- Closes the top of a generator's diesel tank, which is open above and measures 660 x 800 mm outside. The tank is of 2.66 mm steel sheet.
- Datum: the tank's middle, x along the 660 mm side.
- Two upright plates, 2.66 mm thick, cross the tank at y = ±135 mm. Their upper edges can be shaped to suit.
- Two necks, bore 50 mm and outside 60 mm, for filler and gauge: (-120, -320) and (-20, -320).
- Two fuel pipes, outside 9.5 mm: (215, -368) and (250, -300).
- A battery rest stands on top at y = 236 to 276 mm, from x = -10 mm to the edge at negative x.
- The finished tank is leak-tested at 0.3 bar.
- 300 a year; nothing can be reached inside once it is closed.

The leak test is the hard case. Unsupported over 660 x 800 mm, thin sheet would yield at 0.3 bar. Tied to both cross plates, the lid spans only 270 mm. At 2.66 mm thick it then sees about 0.03 x 270² / (2 x 2.66²) = 155 MPa, below the 235 MPa of S235. Beside the ties it's higher, so the first tank needs testing.

The inside can't be reached after closing, so the ties are welded from above. Three slots over each cross plate, 60.2 x 2.86 mm at x = -180, 0 and 180 mm, receive tabs on its upper edge.

The sheet measures 668 x 808 mm. Its 4 mm overhang gives the edge weld a ledge all round. Holes of 50 mm match the necks' bores, and 9.6 mm holes locate the pipes. The battery rest's area stays plain. Everything is cut by laser in one flat piece.

The model, in build123d:

```python
"""Tank lid."""

from math import radians, sin, tan
from build123d import *

BASE_T = 2.66
TANK_L = 660
TANK_W = 800
TANK_T = BASE_T
TANK_BAFFLE_Y, TANK_TAB_XS, TANK_TAB = 135, (-180, 0, 180), 60
FILLER, GAUGE, STAND_PIPES = (-120, -320), (-20, -320), ((215, -368), (250, -300))


def pair(size, middle=0):
    return middle - size, middle + size


CUT = Mode.SUBTRACT


def run_of(points, radii, closed):
    """Lines from point to point, with an arc of the given radius at each corner."""
    stops = []
    for k, (corner, r) in enumerate(zip(points, radii)):
        if not r:
            stops.append([corner])
            continue
        back, ahead = (points[k - 1] - corner).normalized(), (points[(k + 1) % len(points)] - corner).normalized()
        half = radians(back.get_angle(ahead)) / 2
        stops.append([corner + back * (r / tan(half)), corner + (back + ahead).normalized() * (r / sin(half) - r), corner + ahead * (r / tan(half))])
    edges = []
    for here, there in zip(stops, stops[1:] + stops[:1] * closed):
        if len(here) == 3:
            edges.append(Edge.make_three_point_arc(*here))
        if (there[0] - here[-1]).length > 1e-4:
            edges.append(Edge.make_line(here[-1], there[0]))
    return Wire(edges)


def outline(points, plane=Plane.XY):
    """A closed sketch; a third number rounds that corner."""
    if sum(a[0] * b[1] - a[1] * b[0] for a, b in zip(points, [*points[1:], points[0]])) < 0:
        points = points[::-1]
    return plane * Face(run_of([Vector(p[0], p[1]) for p in points], [p[2] if len(p) > 2 else 0 for p in points], True))


def oblong(u0, u1, v0, v1, r=0, plane=Plane.XY):
    return outline([(u0, v0, r), (u1, v0, r), (u1, v1, r), (u0, v1, r)], plane)


def centred(w, h, r=0, plane=Plane.XY, at=(0, 0)):
    return oblong(*pair(w / 2, at[0]), *pair(h / 2, at[1]), r, plane)


def disc(d, plane=Plane.XY, at=(0, 0), bore=0):
    return plane * Pos(*at) * Face(Wire.make_circle(d / 2), [Wire.make_circle(bore / 2)] if bore else [])


def pierce(d, points, plane=Plane.XY, reach=30):
    extrude([face for point in points for face in disc(d, plane, point[:2]).faces()], reach, both=True, mode=CUT)


with BuildPart() as p:
    extrude(centred(TANK_L + 8, TANK_W + 8, 4), TANK_T)
    extrude([centred(TANK_TAB + 0.2, TANK_T + 0.2, at=(x, y)) for x in TANK_TAB_XS for y in pair(TANK_BAFFLE_Y)], TANK_T, mode=CUT)
    pierce(50, [FILLER, GAUGE])
    pierce(9.6, STAND_PIPES)

result = p.part
```
